Everything in a 2.6 kg benchtop centrifuge stands on this floor, which must also be earthed and let in air for 50 W; 10,000 a year. Heights are from its underside, x and y from the rotor's axis, front at −y: M4 feet at (±96, ±96), M4 rubber mounts at radius 31 at 0, 120 and 240 degrees, a supply with M3 holes 62 × 74 apart round (−68.5, −20), press-in board posts 48 × 80 apart round (69, 33), an M4 earth stud at (−26, 95) and a 13 mm drain spout at (−41.5, −89). The cover's rim leaves 227 mm square, plus a bay 138 wide round x 20 out to y −141.5, and is screwed on at (−33, −133), (73, −133) and, at the back, with M4 screws at x ±45, height 14, y 111.7; between these a snap-in inlet needs 27.5 × 32 at height 22.

Galvanised sheet, 1.5 mm thick, gives a stiff floor that conducts to the earth stud. It is pierced, formed and blanked in a progressive die, so the many holes cost no extra operations.

The inlet and rear screws need an upright face, so a 120 mm wide strip is folded up at the back to 43 mm height. It leans 1 degree inward to match the cover's drafted wall. The M4 threads there are cut in drawn collars: 1.5 + 1.4 = 2.9 mm of thread, about four turns, where bare sheet would give two.

The outline stays 0.5 mm inside the cover's rim at the front and sides; at the back, beside the strip, it ends at the fold, 4.6 mm inside the rim. Nineteen slots, 3 × 26 mm, let in air through about 1400 mm². Four lanced bridges, 4 mm wide and raised 3.5 mm, take cable ties, so that the leads are held without extra clips. The spout passes through a 15 mm hole with about 1 mm to spare all round.

The part in build123d (millimetres):

```python
"""Base plate, its underside at z = 0; RIM, REAR_SCREW_Z, BASE, WING_TOP and INLET_Z count from the bench, FOOT_H lower."""

from math import cos, radians, sin, tan
from build123d import *

WIDTH, DEPTH, CORNER = 230, 258, 17
WALL, DRAFT = 3, 1
RIM = 12
CONSOLE_X = 20
CONSOLE_W = 141
CONSOLE_CORNER = 20
CONSOLE_FRONT = WIDTH / 2 - DEPTH
BOSSES = [(CONSOLE_X + s * 53, -133) for s in (-1, 1)]
REBATE = 1.5  # in the rim, where it stands on the base
REAR_SCREW_X, REAR_SCREW_Z = 45, 27
FOOT_H = 13
FOOT_PITCH = 192
SHEET, BEND_R, BASE_GAP, M4_CLEAR, COVER_CLEAR = 1.5, 1.5, 0.5, 4.5, 5
BASE = FOOT_H + SHEET  # its upper face
WING_W, WING_TOP, WING_CORNER, COLLAR_RISE = 120, 56, 8, 1.4  # the bent-up rear wall and its tapped collars
INLET_Z, INLET_CUT = 35, (27.5, 32)  # IEC 60320 C14
VENT = (3, 26)
VENTS = [(-9 + 6 * k, 0) for k in range(4)] + [(-18 + 7 * k, -84) for k in range(9)] + [(-100 + 7 * k, 60) for k in range(6)]
BRIDGE = (20, 4, 3.5)
BRIDGES = [(6, 47, 0), (62, 88, 0), (103, 28, 90), (60, -45, 90)]  # for cable ties: x, y, turn
EARTH = (-26, 95)
SUPPLY_AT = (-68.5, -20)
SUPPLY_HOLES = (62, 74)
POWER_AT = (69, 33)
POWER_HOLES = (48, 80)
MOUNT_R = 31
TRAY_T = 2
TRAY_R = 110.3
TRAY_ROUND = 12
GUTTER_R = TRAY_R - TRAY_ROUND
DRAIN_TURN = 245
DRAIN_D = 10
ON = (Align.CENTER, Align.CENTER, Align.MIN)


def lean(height, angle=DRAFT):
    return height * tan(radians(angle))


def side(z):
    """Half the housing's width at a height."""
    return WIDTH / 2 - lean(z - RIM)


def near(shape, *points):
    return [shape.vertices().sort_by_distance((*point, 0))[0] for point in points]


def polar(radius, angle):
    return radius * cos(radians(angle)), radius * sin(radians(angle))


def wall_plane(origin, x, y):
    """On a drafted wall that faces (x, y), with its own y upward."""
    return Plane(origin, x_dir=(-y, x, 0), z_dir=(x, y, lean(1)))


REAR_WALL = wall_plane((0, side(REAR_SCREW_Z), REAR_SCREW_Z), 0, 1)
WING = REAR_WALL.offset(-WALL)
REAR_SCREWS = [(s * REAR_SCREW_X, 0) for s in (-1, 1)]
INLET = (0, INLET_Z - REAR_SCREW_Z)
BEND_Y = side(BASE + BEND_R) - WALL - SHEET - BEND_R  # where the base's flat ends
DRAIN = polar(GUTTER_R, DRAIN_TURN)


def base_outline():
    """The flat part of the base plate."""
    inset = WALL - REBATE + BASE_GAP
    with BuildSketch() as outline:
        with Locations((0, BEND_Y)):
            RectangleRounded(WIDTH - 2 * inset, WIDTH / 2 - inset + BEND_Y, CORNER - inset, align=(Align.CENTER, Align.MAX))
        with Locations((CONSOLE_X, CONSOLE_FRONT + inset)):
            RectangleRounded(CONSOLE_W - 2 * inset, 80, CONSOLE_CORNER - inset, align=(Align.CENTER, Align.MIN))
        fillet(near(outline.sketch_local, *[(CONSOLE_X + s * (CONSOLE_W / 2 - inset), inset - WIDTH / 2) for s in (-1, 1)]), 1.5)
    return outline.sketch


def grid(centre, pitch):
    return [(centre[0] + i * pitch[0] / 2, centre[1] + j * pitch[1] / 2) for i in (-1, 1) for j in (-1, 1)]


def ring(radius, start=0):
    return [polar(radius, start + a) for a in (0, 120, 240)]


FEET = grid((0, 0), (FOOT_PITCH, FOOT_PITCH))
MOUNTS = ring(MOUNT_R)
SUPPLY_SCREWS, STANDOFFS = grid(SUPPLY_AT, SUPPLY_HOLES), grid(POWER_AT, POWER_HOLES)
CLINCH_HOLE = 4.2  # for an M3 standoff
BASE_HOLES = {M4_CLEAR: FEET + MOUNTS, COVER_CLEAR: BOSSES, 3.4: SUPPLY_SCREWS, CLINCH_HOLE: STANDOFFS, 4: [EARTH], DRAIN_D + 2 * TRAY_T + 1: [DRAIN]}

wing = Plane(WING.origin - Vector(0, 0, FOOT_H), x_dir=WING.x_dir, z_dir=WING.z_dir)
length, wide, high = BRIDGE
with BuildPart() as bridge:
    with BuildSketch(Plane.XZ):
        with Locations((0, SHEET)):
            Trapezoid(length + lean(SHEET, 22.5), high, 45, align=ON[1:])
        Rectangle(length, SHEET, align=ON[1:])
        Trapezoid(length - lean(SHEET, 22.5), high, 45, align=ON[1:], mode=Mode.SUBTRACT)
    extrude(amount=wide / 2, both=True)
with BuildPart() as base:
    with BuildSketch():
        add(base_outline())
        for diameter, places in BASE_HOLES.items():
            with Locations(*places):
                Circle(diameter / 2, mode=Mode.SUBTRACT)
        with Locations(*VENTS):
            SlotOverall(VENT[1], VENT[0], rotation=90, mode=Mode.SUBTRACT)
    extrude(amount=SHEET)
    with Locations(*[Location((x, y), turn) for x, y, turn in BRIDGES]):
        Box(length, wide, SHEET, align=ON, mode=Mode.SUBTRACT)
        add(bridge.part)
    with BuildSketch(Plane.XZ.offset(-BEND_Y)):
        Rectangle(WING_W, SHEET, align=(Align.CENTER, Align.MIN))
    revolve(axis=Axis((0, BEND_Y, SHEET + BEND_R), (1, 0, 0)), revolution_arc=90 + DRAFT)
    extrude(base.faces().filter_by(GeomType.PLANE).sort_by_distance((0, BEND_Y + BEND_R + SHEET / 2, SHEET + BEND_R))[0], amount=WING_TOP - BASE - BEND_R)
    fillet(base.edges().filter_by_position(Axis.Z, WING_TOP - BASE, WING_TOP).group_by(SortBy.LENGTH)[0], WING_CORNER)
    with BuildSketch(wing):
        with Locations(*REAR_SCREWS):
            Circle(2 + SHEET / 2)
    extrude(amount=-SHEET - COLLAR_RISE)
    with BuildSketch(wing):
        with Locations(*REAR_SCREWS):
            Circle(2)
        with Locations(INLET):
            RectangleRounded(*INLET_CUT, 1.5)
    extrude(amount=-2 * SHEET, mode=Mode.SUBTRACT)

result = base.part
```
